Two rows of rollers on a mower's front wheel must be held a fixed distance apart. The gap between their carriers is 23 mm. Both rows sit on a drum of 88 mm diameter, and four M4 bolts, 90° apart at 48.6 mm from the wheel axis, clamp the whole stack.

The rollers come in to a radius of 56 mm, so the spacer has to stay inside that. It passes on the bolts' clamping force and sees wet soil and grit. With two in each mower, 60,000 are made a year.

The part works in compression, so a plain ring close to the drum is enough, with material added only at the bolts. Its bore is 88.5 mm, which slides over the drum, and its outside 94 mm, a wall of under 3 mm.

Bosses of 8 mm stand on the bolt circle and reach a radius of 52.6 mm, 3.4 mm short of the rollers. Each surrounds its bolt, so the clamping force runs straight through. I use eight bosses for four bolts, so the ring fits at every eighth of a turn.

Glass-filled nylon is stiff in compression and needs no finish. The ring is injection moulded and parts at mid-height. Bore, outside and bosses taper from there to both faces, so either face can go first.

The model, in build123d:

```python
"""Omni spacer."""

import math
from build123d import *

ADD = Mode.ADD
CUT = Mode.SUBTRACT
SIDES = (1, -1)
DRUM_R = 44
BOLT_R, BOLT_ANGLE = 48.6, 11.25
ROLLERS = 8
ROWS = [(-59, 0), (-23, 180 / ROLLERS)]  # z, phase
OMNI_T = 6.5


def tan(angle):
    return math.tan(math.radians(angle))


def polar(r, angle):
    return r * math.cos(math.radians(angle)), r * math.sin(math.radians(angle))


def outline(points, grow=0.0, z=0.0):
    """A sketch through corners (x, y, radius), set outward by grow."""
    p = [Vector(q[0], q[1], z) for q in points]
    sense = math.copysign(1, sum(a.X * b.Y - b.X * a.Y for a, b in zip(p, p[1:] + p[:1])))
    corners = []
    for k, q in enumerate(points):
        a, b = (p[k] - p[k - 1]).normalized(), (p[(k + 1) % len(p)] - p[k]).normalized()
        turn = math.atan2(a.cross(b).Z, a.dot(b))
        at = p[k] + Vector(a.Y + b.Y, -a.X - b.X) * (sense * grow / (1 + a.dot(b)))
        if len(q) < 3 or not q[2]:
            corners.append([at])
            continue
        r = max(q[2] + grow * math.copysign(1, turn * sense), 0.3)
        reach = r * math.tan(abs(turn) / 2)
        corners.append([at - a * reach, at + (b - a).normalized() * (r / math.cos(turn / 2) - r), at + b * reach])
    edges = []
    for c, d in zip(corners, corners[1:] + corners[:1]):
        edges += [Edge.make_three_point_arc(*c)] if len(c) == 3 else []
        edges.append(Edge.make_line(c[-1], d[0]))
    return Face(Wire(edges))


def posts(places, d, z0, z1, draft=0.0, mode=ADD, on=Plane.XY):
    """Round bosses or holes of diameter d at z0, carried to z1."""
    h, end, way = abs(z1 - z0), d / 2 - abs(z1 - z0) * tan(draft), on.z_dir * math.copysign(1, z1 - z0)
    planes = [Plane(on.from_local_coords((x, y, z0)), x_dir=on.x_dir, z_dir=way) for x, y in places]
    solids = [Solid.make_cone(d / 2, end, h, p) if draft else Solid.make_cylinder(d / 2, h, p) for p in planes]
    return add(solids, mode=mode)


def turned(points, mode=ADD, on=Plane.XY):
    """A section of (radius, z, corner radius), revolved about z."""
    return revolve(Plane(on.origin, x_dir=on.x_dir, z_dir=-on.y_dir) * outline(points), Axis(on.origin, on.z_dir), mode=mode)


def circle_of(r, count, start=0.0):
    return [polar(r, start + k * 360 / count) for k in range(count)]


WHEEL_BORE_R = DRUM_R + 0.25

half, bolts = (ROWS[1][0] - ROWS[0][0]) / 2 - OMNI_T, circle_of(BOLT_R, 8, BOLT_ANGLE)
with BuildPart() as spacer:
    turned([(WHEEL_BORE_R, 0), (WHEEL_BORE_R + 0.2, half), (46.8, half), (47, 0), (46.8, -half), (WHEEL_BORE_R + 0.2, -half)])
    for s in SIDES:
        posts(bolts, 8, 0, s * half, 0.7)
        posts(bolts, 4.3, 0, s * half, -0.5, CUT)

result = spacer.part
```
